A 12 kg camera tilts on a cradle that hangs from one side only, and this plate joins the cradle to the tilt drive. The datum is the tilt axis, on the plate's inner face. The drive's output, Ø38 with six M5 threads on a 27 mm circle, stops 1 mm beyond that face. A fixed Ø6 pin at 36 mm radius, level behind the axis, enters by 4 mm and must end the tilt at ±32°. Two camera supports lie flat on the inner face and are clamped by hand knobs, M6 with Ø30 heads, at 93 mm fore and aft and 46 mm up, and at 64 mm and 26 mm up; they need ±5 mm of fore-and-aft trim. The camera's middle is 41 mm inward. Outside, a cap of Ø100 with a Ø94 bore covers the drive screws. Three M3 screws hold it through its wall, 4 mm off the plate, at 50°, 170° and 290° from the front over the top. A Hall switch in the drive's housing finds zero tilt by a magnet, Ø6 × 3, glued flush into the inner face 43.5 mm straight below the axis. Peak torque is 50 N m, in rain, and 20 are made a year.

Two loads meet here. The camera's weight bends the plate with 118 N × 46 mm = 5.4 N m, and at the end of its travel the drive can push the stop pin with 50 / 0.036 = 1,390 N.

An 11 mm plate of 6061 takes both. Even if only the width of the Ø38 output carried the bending, less two screw holes and the 1 mm recess, it would see about 12 MPa. The pin runs in an arc groove 4.5 mm deep and presses on 6 × 4 mm of its end, 58 MPa, with 6.5 mm of plate left under it. So no separate stop is needed.

A 1 mm recess centres the plate on the output. Above, the outline widens to 220 mm to reach the knobs, whose slots are 6.6 mm wide and allow the 5 mm of trim. The knobs' heads don't: at full trim one lower knob stands √(59² + 26²) = 64.5 mm from the axis, and its Ø30 head would reach 0.5 mm into the Ø100 cap, so the trim ends at 4.4 mm. The cradle's designer is therefore asked for Ø25 heads on the two lower knobs, which clear the cap by 64.5 − 12.5 − 50 = 2 mm at full trim. The M6 studs stay, so the slots suit them. On the outside a ring 9 mm high carries the cap and is bored to Ø76, which leaves room for the six M5 screws. The plate is milled from outside, then from inside. The ring's three M3 threads for the cap are drilled and tapped from the edge, with long tools, since the plate runs 44 mm past the ring at the upper one. Then it is anodised.

CAD program (build123d, mm):

```python
"""Cheek, drawn lying on its inner face: z (UP) runs outward along the tilt axis, y is the brief's up, and +x is forward."""

import math
from typing import NamedTuple
from build123d import *

UP = (0, 0, 1)
DOWN = (0, 0, -1)
BOTH = (-1, 1)
ON_BASE = (Align.CENTER, Align.CENTER, Align.MIN)
PITCH = {2.5: 0.45, 3: 0.5, 4: 0.7, 5: 0.8, 6: 1, 8: 1.25, 10: 1.5}  # ISO 261 coarse threads
CLEAR = {3: 3.4, 4: 4.5, 5: 5.5, 6: 6.6, 8: 9, 10: 11}  # ISO 273 clearance holes
LEAD = 0.5  # lead-in chamfer of bores and shaft ends
OUTPUT_D = 38
OUTPUT_PCD = 27
INDEX_R = 43.5
STOP_PIN_D = 6
STOP_PIN_R = 36
STOP_GROOVE_DEEP = 4.5
TILT_RANGE = 32
RIM_D = 94
CAP_SCREW = 4
CHEEK_T = 11
CHEEK_R = 52
CRADLE_L = 220
CRADLE_TOP = 70
KNOBS, KNOB_SLOTS = ((93, 46), (64, 26)), ((54, 98), (58, 69))  # the lower knobs need 25 mm heads, to clear the cap at full trim
GUSSET_LIP = 42


def circle(d, count, start=0):
    """Evenly spaced points on a pitch circle."""
    return [(d / 2 * math.cos(a), d / 2 * math.sin(a)) for a in (math.radians(start + 360 * k / count) for k in range(count))]


def level(points, z):
    return [(x, y, z) for x, y in points]


def outline(points):
    """A face through the corners (x, y) or (x, y, radius)."""
    path, ends = [Vector(*p[:2]) for p in points], []
    for k, (p, at) in enumerate(zip(points, path)):
        if len(p) < 3:
            ends.append((at, None, at))
            continue
        a, b = (path[k - 1] - at).normalized(), (path[(k + 1) % len(path)] - at).normalized()
        half = math.acos(a.dot(b)) / 2
        ends.append((at + a * (p[2] / math.tan(half)), at + (a + b).normalized() * (p[2] / math.sin(half) - p[2]), at + b * (p[2] / math.tan(half))))
    return joined(ends)


def wrapped(rounds):
    """A face inside a band laid anticlockwise round circles (x, y, radius); a negative radius is a hollow."""
    spans = []
    for (x, y, r), (u, v, s) in zip(rounds, rounds[1:] + rounds[:1]):
        spans.append(math.atan2(v - y, u - x) - math.asin((s - r) / math.hypot(u - x, v - y)) - math.pi / 2)
    ends = []
    for k, (x, y, r) in enumerate(rounds):
        sweep = (spans[k] - spans[k - 1]) % math.tau - (math.tau if r < 0 else 0)
        ends.append([Vector(x + r * math.cos(a), y + r * math.sin(a)) for a in (spans[k - 1], spans[k - 1] + sweep / 2, spans[k])])
    return joined(ends)


def joined(ends):
    edges = []
    for (start, middle, end), after in zip(ends, ends[1:] + ends[:1]):
        if middle is not None:
            edges.append(Edge.make_three_point_arc(start, middle, end))
        if (after[0] - end).length > 1e-6:
            edges.append(Edge.make_line(end, after[0]))
    face = Face(Wire(edges))
    return face if face.normal_at().Z > 0 else -face


def mirrored(points):
    """The right half of an outline, then its left half."""
    return [*points, *[(-p[0], *p[1:]) for p in reversed(points) if p[0]]]


def half_section(points):
    """The face that is revolved about z, from (radius, z) corners."""
    return Plane.XZ * outline(points)


class Holes(NamedTuple):
    """Like holes that start at the given points and run one way."""

    kind: str
    d: float
    at: list
    way: tuple
    depth: float
    through: bool = True
    pitch: float = 0
    mouth: float = 0  # diameter of a countersink or counterbore
    step: float = 0  # depth of a counterbore

    @property
    def core(self):
        return round(self.d - self.pitch, 2)

    @property
    def drilled_to(self):
        return self.depth if self.through else self.depth + 3 * self.pitch


def drilled(d, at, way, depth, mouth=0):
    return Holes("drill", d, at, way, depth, mouth=mouth)


def tapped(d, at, way, depth, through=False, pitch=0):
    return Holes("tap", d, at, way, depth, through, pitch or PITCH[d])


def drill(table):
    """Cuts a table of holes from the part in hand. Threads stand at their major diameter."""
    for holes in table:
        r, mouth = holes.d / 2, holes.mouth / 2
        top = [(mouth, 0), (mouth, holes.step), (r, holes.step)] if holes.step else [(mouth, 0), (r, mouth - r)] if mouth else [(r, 0)]
        end = [(0, holes.depth)] if holes.through else [(holes.core / 2, holes.depth), (holes.core / 2, holes.drilled_to), (0, holes.drilled_to + 0.3 * holes.core)]
        tool = Solid.revolve(half_section([(0, -1), (top[0][0], -1), *top, (r, holes.depth), *end]), 360, Axis.Z)
        add([Plane(at, z_dir=holes.way) * tool for at in holes.at], mode=Mode.SUBTRACT)


OUTPUT_BOLTS = circle(OUTPUT_PCD, 6)
MAGNET_D = 6
MAGNET_T = 3


def radial(d, count, start, z):
    """Points round a tube, each with the way toward its axis."""
    return [((x, y, z), (-2 * x / d, -2 * y / d, 0)) for x, y in circle(d, count, start)]


TILT_INDEX_AT = (0, -INDEX_R)
MAGNET_SEAT = MAGNET_D + 0.1


def stop_groove(swing):
    """Its ends meet the stop pin after that swing either way."""
    width = CLEAR[STOP_PIN_D]
    half = swing - math.degrees((width - STOP_PIN_D) / 2 / STOP_PIN_R)
    with BuildSketch() as groove:
        with BuildLine(mode=Mode.PRIVATE):
            arc = CenterArc((0, 0), STOP_PIN_R, 180 - half, 2 * half)
        SlotArc(arc, width)
    return groove.sketch


OUTPUT_RECESS = 1
RIM_R = (RIM_D - 0.06) / 2
CAP_SCREW_ANGLE = 50
CHEEK_WELL = 76
CHEEK_HOLES = [drilled(CLEAR[5], level(OUTPUT_BOLTS, CHEEK_T), DOWN, CHEEK_T),
               *[tapped(3, [at], way, (RIM_D - CHEEK_WELL) / 2 + 0.5, through=True) for at, way in radial(RIM_D, 3, CAP_SCREW_ANGLE, CHEEK_T + CAP_SCREW)]]
CHEEK_RIM = 9

with BuildPart() as part:
    with BuildSketch():
        add(wrapped(mirrored([(0, 0, CHEEK_R), (CHEEK_R + 11, -4, -10), (CRADLE_L / 2 - 4, GUSSET_LIP + 2, 4), (CRADLE_L / 2 - 3, CRADLE_TOP - 3, 3)])))
        for (start, end), (_, z) in zip(KNOB_SLOTS, KNOBS):
            with Locations([(a * (start + end) / 2, z) for a in BOTH]):
                SlotCenterToCenter(end - start, CLEAR[6], mode=Mode.SUBTRACT)
    extrude(amount=CHEEK_T)
    top = CHEEK_T + CHEEK_RIM
    revolve(half_section([(CHEEK_WELL / 2, CHEEK_T), (RIM_R, CHEEK_T), (RIM_R, top - LEAD), (RIM_R - LEAD, top), (CHEEK_WELL / 2, top)]), Axis.Z)
    Cylinder(OUTPUT_D / 2, OUTPUT_RECESS, align=ON_BASE, mode=Mode.SUBTRACT)
    extrude(stop_groove(TILT_RANGE), STOP_GROOVE_DEEP, dir=UP, mode=Mode.SUBTRACT)
    drill([drilled(MAGNET_SEAT, [(*TILT_INDEX_AT, 0)], UP, MAGNET_T), *CHEEK_HOLES])

result = part.part
```
